Fingers must not reach the live power sockets on top of an open battery module (IP2X), yet a 6 mm pin has to enter each one blind, so every socket gets an insulating sleeve, 400,000 a year, for 1000 V. Heights are from the socket's 12 mm head, on which the sleeve stands: the socket is 7.6 mm across and ends at 18 mm, the housing round the sleeve's foot has a 12.5 to 12.65 mm hole up to 5.5 mm, and the pin's 12 mm head comes down to 23.5 mm. The plug's shroud comes down over it with a 13.2 mm bore, narrowing by 0.6° a side, and a mouth chamfered to 14.8 mm, and can be 1.2 mm off centre when they meet.

Protection comes from a small hole and some depth. The sleeve closes over the socket with a lip that has a 6.6 mm hole, 0.3 mm a side more than the pin, and its mouth lies 3 mm above the live metal. By estimate the test finger stops 1.7 mm short, which is to be tested.

The lip is 2.5 mm thick and ends 0.5 mm above the socket. Its edge is flared to 7.8 mm to lead the pin in.

Outside, the sleeve is 12.4 mm at the foot and 12.05 mm near the top, so about 0.45 mm a side is left in the shroud. The last 2 mm are chamfered by 0.8 mm. With the shroud's own chamfer that catches an error of 2.1 mm, against the 1.2 mm expected.

The bore tapers from 9.2 to 8.8 mm, clear of the socket's spring fingers, and keeps the wall at an even 1.6 mm. It is moulded in V0 nylon and glued into the housing.

The model, in build123d:

```python
"""Socket sleeve."""

from build123d import *

squeezed = 2
wall = 2.5  # of the housing, not of this sleeve
deck = squeezed + wall
tube_d, tube_bore, tube_top = 12.4, 9.2, 20
lip_hole, lip_t, sunk = 6.6, 2.5, 7.5  # IP2X: the test finger stops 1.7 from the socket, whose head lies sunk in the deck
guide = 0.8
guide_l = 2
head_l = 2


def turned(*profile):
    """Revolves (diameter, z) points about Z."""
    with BuildPart() as p:
        with BuildSketch(Plane.XZ):
            Polygon(*[(d / 2, z) for d, z in profile], align=None)
        revolve(axis=Axis.Z)
    return p.part


top = tube_top - deck + sunk - head_l

result = turned((tube_bore, 0), (tube_d, 0), (tube_d - 0.35, top - guide_l), (tube_d - 0.35 - 2 * guide, top), (lip_hole + 1.2, top),
              (lip_hole, top - 0.6), (lip_hole, top - lip_t), (tube_bore - 0.4, top - lip_t))
```
